This spindle turns the bobbin in a sewing machine's winder. It runs in a 5 mm reamed bore through an 11 mm long steel lug; on the outer side it carries a friction wheel with a 3.00 mm bore, 7.9 mm long, and on the inner side it centres and drives the bobbin, whose 1.2 mm journal stands 2 mm out of a 7 mm flange that has a 1.2 mm hole 2.3 mm off the axis. Inside, the spindle may reach 6 mm from the lug. There the bracket's back runs 4.8 mm from the spindle's axis and meets the lug's face in a 1.7 mm fillet. Thread pull of 2 N on the full bobbin is the load, at up to 800 turns a minute with a little oil; 1,000 a year.

The bobbin has to be centred and turned at once. A 1.3 mm hollow in the head takes the journal, and a 1 mm peg, 1.4 mm high and 2.3 mm off the axis, enters the flange's hole. Pull on the full bobbin gives 2 x 3.5 = 7 N·mm, or 3 N at the peg. Even at its tip that is 3 x 1.4 / 0.098 = 43 N/mm², so the peg can be milled from the solid head and needs no separate pin.

The head is 7.5 mm across and 4 mm thick, and with the peg it reaches 5.4 mm. The journal is 4.96 mm across and 11.2 mm long, for 0.04 mm of play and 0.2 mm of end float. Its far shoulder stops the friction wheel, which is pressed on a 3.03 mm stub 7 mm long. Free-cutting steel is turned from bar, milled and left bare.

The head's edge on the lug's side has a 0.8 mm chamfer. A sharp edge meets the fillet at the lug 0.13 mm before the shoulder seats, so it leaves only 0.07 mm of the end float and rubs. With the chamfer the shoulder is 5.9 mm across and clears the fillet, which begins at 6.2 mm.

The part in CadQuery (millimetres):

```python
"""Winder spindle. Its origin is the lug's inner face. The peg on its head drives the bobbin by the hole in its flange."""

import cadquery as cq

PLAY = 0.04
TIGHT = 0.03
FLOAT = 0.1
HOLLOW = 1.3
PEG_RADIUS = 2.3
SPINDLE_LUG = (169, 180)
SPINDLE_HEAD, PEG, PEG_HEIGHT = 4, 1, 1.4
HEAD_EDGE = 0.8  # chamfer on the lug's side, which clears the fillet there

seat = SPINDLE_LUG[1] - SPINDLE_LUG[0] + 2 * FLOAT

# Half section, with the drilled hollow in the head
spindle = (
    cq.Workplane("XZ")
    .polyline([
        (0, 1 - SPINDLE_HEAD + 0.3 * HOLLOW),
        (HOLLOW / 2, 1 - SPINDLE_HEAD),
        (HOLLOW / 2, -SPINDLE_HEAD),
        (7.5 / 2, -SPINDLE_HEAD),
        (7.5 / 2, -HEAD_EDGE),
        (7.5 / 2 - HEAD_EDGE, 0),
        ((5 - PLAY) / 2, 0),
        ((5 - PLAY) / 2, seat),
        ((3 + TIGHT) / 2, seat),
        ((3 + TIGHT) / 2, seat + 7),
        (0, seat + 7),
    ])
    .close()
    .revolve(360, (0, 0, 0), (0, 1, 0))
    .faces(">Z")
    .edges()
    .chamfer(0.2)
)

peg = (
    cq.Workplane("XY", origin=(PEG_RADIUS, 0, -SPINDLE_HEAD))
    .circle(PEG / 2)
    .extrude(-PEG_HEIGHT)
)

result = spindle.union(peg)
```
